- A forging manipulator's carriage drags an energy chain beside its bed. This part holds the bracket at the chain's moving end above the carriage's steel deck.
- Datum: deck top, and the carriage's centre line.
- Deck: 20 mm steel plate, edge at 630 from the centre line.
- Bracket: steel, 30 thick and 90 high, underside 80 above the deck. It starts 540 from the centre line and runs outward; its flat front face is free for the joint.
- Load: 20 kg of chain and lines, centred 870 out and 125 up, at 11 m/s² along the bed.
- Oily, with falling scale; permanent joints are allowed.
- 6 a year.

A short upright is enough here: 20 kg at 11 m/s² is 220 N. I use plain S355 flat bar, 90 x 30, sawn to 160 mm and welded to both deck and bracket, so it needs no holes.

The height puts its top 10 mm below the bracket's. Set from 530 to 620 mm, it also stands 10 mm past the bracket's inner end. Both steps leave a land for a fillet weld, and the two pieces overlap by 80 x 80. Its outer edge stays 10 mm inside the deck's, again for the weld.

At the deck, 220 N on 125 mm is 27.5 Nm. Over a section modulus of 13,500 mm³ that is 2 MPa. The chain's offset of 295 mm from the post's middle adds 65 Nm of twist, about 3 MPa. The bracket's own 9 kg, centred 770 out, raises these to 3 and 4 MPa, and the dead weight of both bends the post sideways with 75 Nm, 2 MPa more. The section is set by room for welding, not by strength. It is tumbled to take off the saw's burrs, welded in bare, and then painted with the carriage.

The model, in CadQuery:

```python
"""Loop post. Stands on the deck, and holds the moving bracket at the height of the chain's upper run.

x runs outward from 530 off the carriage's centre line, y up from the deck's top, z forward from the bracket's front face.
"""

import cadquery as cq

GROUND = 0.2
RAIL_H = 150 - GROUND
STRIP_T = 30 - GROUND
LOOP_H = 90
CHAIN_R = 250
CHAIN_H = 84
TROUGH_T = 3
LOOP_Z = [TROUGH_T + CHAIN_H / 2 + rise for rise in (0, 2 * CHAIN_R)]
LOOP_POST_W, LOOP_POST_LAND = 90, 10
LINER_T = 10 + 2 * GROUND
SKID_Z = RAIL_H + STRIP_T + LINER_T
WALL = 30
SKID_H = 210
DECK_T = 20
DECK_Z = SKID_Z + SKID_H + DECK_T

post = cq.Workplane("XY").box(
    LOOP_POST_W, LOOP_Z[1] + LOOP_H / 2 - LOOP_POST_LAND - DECK_Z, WALL, centered=False
)

result = post
```
